A vacuum pump, 19 kg in all, stands on this base, which houses its electronics. Coordinates: x from the centre line, y rearward from the front floor bolts, z from the floor.
- Floor: M8 bolts at x ±80, y 0 and 260.
- Pump housing: M6 threads at x ±69, y 56 and 231, faces at z 69; its underside is at z 70. Fan air arrives from the front, below it.
- Drive board, 110 x 180: top face z 34, M3 screws at x ±33, y 37.5, 142.5, 207.5. Cool it through two 2 mm gaps above it, 60 x 22, at (-8, 122.5) and (8, 162.5), each filled by an insulating thermal pad of silicone, 62 x 24 x 2.5, squeezed to 2.
- Sides: control panel 214 x 47 at left, plus a tab 44 wide and 6.5 high above its mains inlet, leaning 15.5°, with sockets behind, two of them M10 x 1; label 182 x 33 at right, leaning 17°.
- Bottom plate, 1.5 thick, underside z 3, three M3 at (-92.5, 21.5), (92.5, 21.5) and (-92.5, 238.5). Its right rear corner, beyond x 51 and y 222.5, is left open. Four feet, 18 across and 3 high, are glued under it.
- Motor leads: 10 mm sleeve at (0, 228.5). Fan socket M10 x 1 in front, z 26. Earth screw M4; four M3 tie saddles.
- 3,000 yearly.

Pump above, electronics below and cooling air between them: that sets the section. The top dips into a trough whose floor is at z 41, which leaves 29 mm for air under the housing. Two pads under this floor reach down to z 36, 2 above the board. Silicone fills that gap, so the board's heat goes through it into metal that the air sweeps; left empty, the gap would insulate.

Pressure die casting in A380 gives the walls, 3 mm thick but up to 6.5 at the sides beyond the recesses, and all bosses in one shot, and 3,000 a year pay for the die. Four towers, 18 across, carry the housing. They are cored 12 wide from below for the M6 heads, with 8 mm of metal left above the seat.

The floor lugs have 9 mm slots, open outward. They are 11 high but cored 7.5 deep, which avoids thick lumps that would shrink into pores. With the pump on its feet they hang 3 mm above the floor, and a tightened bolt would bend them, so each lug is bolted down on 3 mm of steel packing, slotted as the lug is. Packing and silicone pads are pieces of their own, so the model below shows the casting without them.

The ends lean 1.5° for draft. Panel and label recesses face sideways, so each side has a core, and the panel's core also forms the windows behind mains inlet, D-sub, keys and lamps. Threads are tapped afterwards.

The part in build123d (millimetres):

```python
"""Base. Here y = 0 lies 20.5 mm behind the front floor bolts, so each y is 20.5 less than in the brief."""

from functools import cache
from math import cos, radians, sin, tan
from build123d import *

REAR_Y = 260
CORE = {3: 2.5, 4: 3.3, 5: 4.2, 6: 5, 8: 6.8}  # tap drills
RUN_OUT = 3  # a tapped hole is drilled this much deeper than its thread
CABLE_Y = 208
MOUNTS = [(x, y) for x in (-69, 69) for y in (35.5, 210.5)]
BASE_W, BASE_Y, BASE_Z, DECK_X, DECK_Z, LUG_Z, BASE_WALL, END_DRAFT = 200, (-9.5, 228.5), 3, 82, 69, 14, 3, 1.5
SLOT_X, SLOT_Y, SLOT_W = 80, (REAR_Y - 20.5 - 260, REAR_Y - 20.5), 9
LUGS = [Pos(x, y, 0) * Rot(0, 0, turn) for x in (-SLOT_X, SLOT_X) for y, turn in zip(SLOT_Y, (0, 180))]
TROUGH_X, TROUGH_Z, TOWER_SEAT = (40, 63), 41, 61
LABEL = (182, 33)
PANEL = (214, 47)
LABEL_PLANE = Plane((91.5, 116, 36), (0, 1, 0), (cos(radians(17)), 0, sin(radians(17))))
PANEL_PLANE = Plane((-92, 110.5, 36), (0, -1, 0), (-cos(radians(15.5)), 0, sin(radians(15.5))))
MAINS = (-36.5, 9)
DSUB = (11, 6.5)
SOCKET_AT = [(86.5, 10.5), (86.5, -8)]
MAINS_BOLTS = [(u, v) for u in (-17, 17) for v in (-16, 16)]
MAINS_SCREWS = [(MAINS[0] + u, MAINS[1] + v) for u, v in MAINS_BOLTS]
JACK_SCREWS, DSUB_BACK = [(DSUB[0] + u, DSUB[1]) for u in (-16.65, 16.65)], (27.5, 10.7)  # IEC 60807 shell size 2
FLOOR_T = 1.5
NOTCH = (51, 202)
FLOOR_SCREWS = [(-92.5, 1), (92.5, 1), (-92.5, 218)]
BOARD_Y = 102
BOARD_Z = 34
BOARD_HOLES = [(x, y) for x in (-33, 33) for y in (-85, 20, 85)]
SINKS = [(-8, 102), (8, 142)]
SINK = (62, 24)
SINK_T = 2
EARTH = (-70, 180, 55)
SLEEVE = (10, 6, 44)
PLUG_Z = 26
PLUG_PLANE = Plane((0, BASE_Y[0] + (PLUG_Z - BASE_Z) * tan(radians(END_DRAFT)), PLUG_Z), (1, 0, 0), (0, -1, tan(radians(END_DRAFT))))  # socket of the fan
SADDLE_BOSS = 6.5
SADDLES = {"rear": (-42, 203, 22, 190), "side": (-84, 124, 22, 270), "remote": (-70, 82, 55, 270), "panel": (-66, 61, 28, 330)}  # seat, heading of the leads


def slope(angle):
    return tan(radians(angle))


def outline(points):
    """A face from corners (x, y) or (x, y, radius)."""
    face = Face(Wire.make_polygon([p[:2] for p in points]))
    for x, y, r in (p for p in points if len(p) > 2):
        face = face.fillet_2d(r, [face.vertices().sort_by_distance((x, y, 0))[0]])
    return face if face.normal_at().Z > 0 else -face


def prism(face, plane, amount, taper=0, mode=Mode.ADD):
    extrude(plane * face, amount, dir=plane.z_dir, taper=taper, mode=mode)


def boss(at, along, d, length, draft=0, mode=Mode.ADD):
    """A round boss that is d across at its face and grows toward its root."""
    plane = Plane(at, z_dir=along)
    add(Solid.make_cone(d / 2, d / 2 + length * slope(draft), length, plane) if draft else Solid.make_cylinder(d / 2, length, plane), mode=mode)


def holes(places, along, d, depth, point=False):
    profile = [(0, 0), (d / 2, 0), (d / 2, depth), (0, depth + point * d / 2 * slope(20))]
    tool = Solid.revolve(Plane.XZ * outline(profile), 360, Axis.Z)
    add([Plane(p, z_dir=along) * tool for p in places], mode=Mode.SUBTRACT)


def tapped(places, along, d, depth):
    holes(places, along, CORE[d], depth + RUN_OUT, point=True)
    holes(places, along, d, depth)


def at_z(places, z):
    return [(x, y, z) for x, y in places]


def oblong(x, y, w, h, r):
    return outline([(x + u * w / 2, y + v * h / 2, r) for u, v in ((-1, -1), (1, -1), (1, 1), (-1, 1))])


UP = (0, 0, 1)
DOWN = (0, 0, -1)


def base_body(inset):
    """The base's outside, or with an inset the room within it."""
    half, top, low = BASE_W / 2 - inset, DECK_Z - inset, BASE_Z - 3 * bool(inset)
    with BuildPart() as part:
        with BuildSketch(Plane.XZ.offset(20)):
            with BuildLine():
                if inset:
                    Polyline((0, low), (half, low), (half - 0.3, LUG_Z - 4), (93.5 - inset * 1.7, 36), (DECK_X - inset * 0.8, top))
                else:
                    Polyline((0, low), (half, low), (half - 0.2, LUG_Z))
                    ThreePointArc((half - 0.2, LUG_Z), (93.3, 42), (DECK_X, top))
                Polyline((DECK_X - inset * 0.8, top), (TROUGH_X[1] + inset / 2, top), (TROUGH_X[0] + inset / 2, TROUGH_Z - inset), (0, TROUGH_Z - inset))
                mirror(about=Plane.YZ)
            make_face()
        extrude(amount=-270)
        lean = (DECK_Z - low) * slope(END_DRAFT)
        ends = [(BASE_Y[0] + inset, low), (BASE_Y[1] - inset, low), (BASE_Y[1] - inset - lean, DECK_Z), (BASE_Y[0] + inset + lean, DECK_Z)]
        prism(outline(ends), Plane.YZ.offset(-BASE_W), 2 * BASE_W, mode=Mode.INTERSECT)
    return part.part


def side_cut(plane, face, depth=0):
    """What a side core takes out of the base: a recess down to the plane, or with a depth a window behind it."""
    way = Vector(1 if plane.origin.X > 0 else -1, 0, 0)
    root = (plane * face).translate(way * -depth)
    grown = (plane * face.__class__(face.outer_wire().offset_2d((10 + depth) * slope(3)))).translate(way * 10)
    return Solid.make_loft([root.outer_wire(), grown.outer_wire()], ruled=True)


PANEL_OUTLINE = [(-PANEL[0] / 2, -PANEL[1] / 2, 3), (PANEL[0] / 2, -PANEL[1] / 2, 3), (PANEL[0] / 2, PANEL[1] / 2, 3), (MAINS[0] + 22, PANEL[1] / 2, 1), (MAINS[0] + 22, 30, 3),
                 (MAINS[0] - 22, 30, 3), (MAINS[0] - 22, PANEL[1] / 2, 1), (-PANEL[0] / 2, PANEL[1] / 2, 3)]
WINDOWS = [(*MAINS, 30, 23), (*DSUB, DSUB_BACK[0] + 0.3, 14), (49.5, 2, 32, 19)]  # behind the panel


def on_panel(places, z=0):
    return [PANEL_PLANE.from_local_coords((u, v, z)) for u, v in places]


def base_recesses():
    label = [side_cut(LABEL_PLANE, oblong(0, 0, LABEL[0] + 1, LABEL[1] + 1, 2.5))]
    panel = [side_cut(PANEL_PLANE, Face(outline(PANEL_OUTLINE).outer_wire().offset_2d(0.4)))]
    return label, panel + [side_cut(PANEL_PLANE, oblong(*w, 1.5), 9) for w in WINDOWS]


def lug_outline():
    with BuildSketch() as plan:
        with Locations((0, 15.5)):
            Circle(BASE_W / 2 - SLOT_X + 0.5)
        Rectangle(BASE_W - 2 * SLOT_X - 0.2, 25, mode=Mode.INTERSECT)
        with Locations((0, -10)):
            SlotCenterToCenter(20, SLOT_W, rotation=90, mode=Mode.SUBTRACT)
        fillet(vertices().group_by(Axis.Y)[0], 2)
    return plan.face()


def lug_pockets(grow=0):
    """The lugs are cored from below"""
    plan = outline([(-18, 10.8, 1), (-7.2, -1.5, 1), (-7.2, 7, 4), (7.2, 7, 4), (7.2, -1.5, 1), (18, 10.8, 1)])
    plan = Face(plan.outer_wire().offset_2d(grow)) if grow else plan
    return [place * extrude(Pos(0, 0, BASE_Z) * plan, 7.5 + grow, dir=UP, taper=3) for place in LUGS]


@cache
def base_casting():
    with BuildPart() as inner:  # bosses, towers and pads
        for x, y in MOUNTS:
            boss((x, y, BASE_Z + FLOOR_T), UP, 18, DECK_Z - BASE_Z - FLOOR_T, 0.8)
        for x, y in FLOOR_SCREWS:
            prism(oblong(x + (5 if x > 0 else -5), y, 16, 6, 2.9), Plane.XY.offset(BASE_Z + FLOOR_T), 35, -0.8)
        for x, y in BOARD_HOLES:
            boss((x, BOARD_Y + y, BOARD_Z), UP, 6, 6, 4)
        boss(EARTH, UP, 8.5, 13, 2)
        boss(Vector(EARTH) + (0, 0, 7.5), DOWN, 2.4, 7.5, 1.5, Mode.SUBTRACT)
        for x, y, z, _ in SADDLES.values():
            boss((x, y, z), UP, SADDLE_BOSS, DECK_Z - z, 1)
        x, y, z, _ = SADDLES["side"]  # its web parts the inlet from the remote socket
        prism(oblong(x - 8, y, 16, 2.5, 1), Plane.XY.offset(z), DECK_Z - z, -1)
        for x, y in SINKS:  # the insulating pads overhang these
            prism(oblong(x, y, SINK[0] - 2, SINK[1] - 2, 3), Plane.XY.offset(BOARD_Z + SINK_T), 4, -5)
        x, y = NOTCH[0] - 0.5, NOTCH[1] - 6  # wall round the open corner
        corner = [(x - 2, 230), (x - 2, y - 2), (102, y - 2), (102, y), (x, y), (x, 230)]
        prism(outline(corner), Plane.XY.offset(BASE_Z + FLOOR_T), 64, -0.9)
        add(base_body(1), mode=Mode.INTERSECT)
    with BuildPart() as lug:  # bolted down on steel packing, as thick as the feet are high
        prism(lug_outline(), Plane.XY.offset(BASE_Z), LUG_Z - BASE_Z, 1.5)
        fillet(edges().group_by(Axis.Z)[-1], 0.8)
    with BuildPart() as part:
        add(base_body(0))
        fillet([e for e in edges() if e.center().Z > BASE_Z + 1 and (e.bounding_box().size.Y < 5 or e.center().Z > LUG_Z + 1)], 1.2)
        add([place * lug.part for place in LUGS])
        add([base_body(BASE_WALL), *lug_pockets()], mode=Mode.SUBTRACT)
        add(inner.part)
        for x, y in MOUNTS:
            boss((x, y, TOWER_SEAT), DOWN, 12, TOWER_SEAT, 0.9, Mode.SUBTRACT)
            boss((x, y, DECK_Z), DOWN, 6.6, DECK_Z - TOWER_SEAT, 2, Mode.SUBTRACT)
        holes([(0, CABLE_Y, TROUGH_Z)], DOWN, SLEEVE[0] + 0.5, BASE_WALL)
        add(sum(base_recesses(), []), mode=Mode.SUBTRACT)
    return part.part


with BuildPart() as part:
    add(base_casting())
    tapped(at_z(FLOOR_SCREWS, BASE_Z + FLOOR_T), UP, 3, 8)
    holes([(x, BOARD_Y + y, BOARD_Z) for x, y in BOARD_HOLES], UP, 3, TROUGH_Z - BOARD_Z)
    tapped([EARTH], UP, 4, 8.5)
    tapped([seat[:3] for seat in SADDLES.values()], UP, 3, 8)
    holes(on_panel(MAINS_SCREWS + JACK_SCREWS), -PANEL_PLANE.z_dir, 3, 8)
    holes(on_panel(SOCKET_AT), -PANEL_PLANE.z_dir, 10, 8)
    holes([PLUG_PLANE.origin], -PLUG_PLANE.z_dir, 10, 8)

result = part.part
```
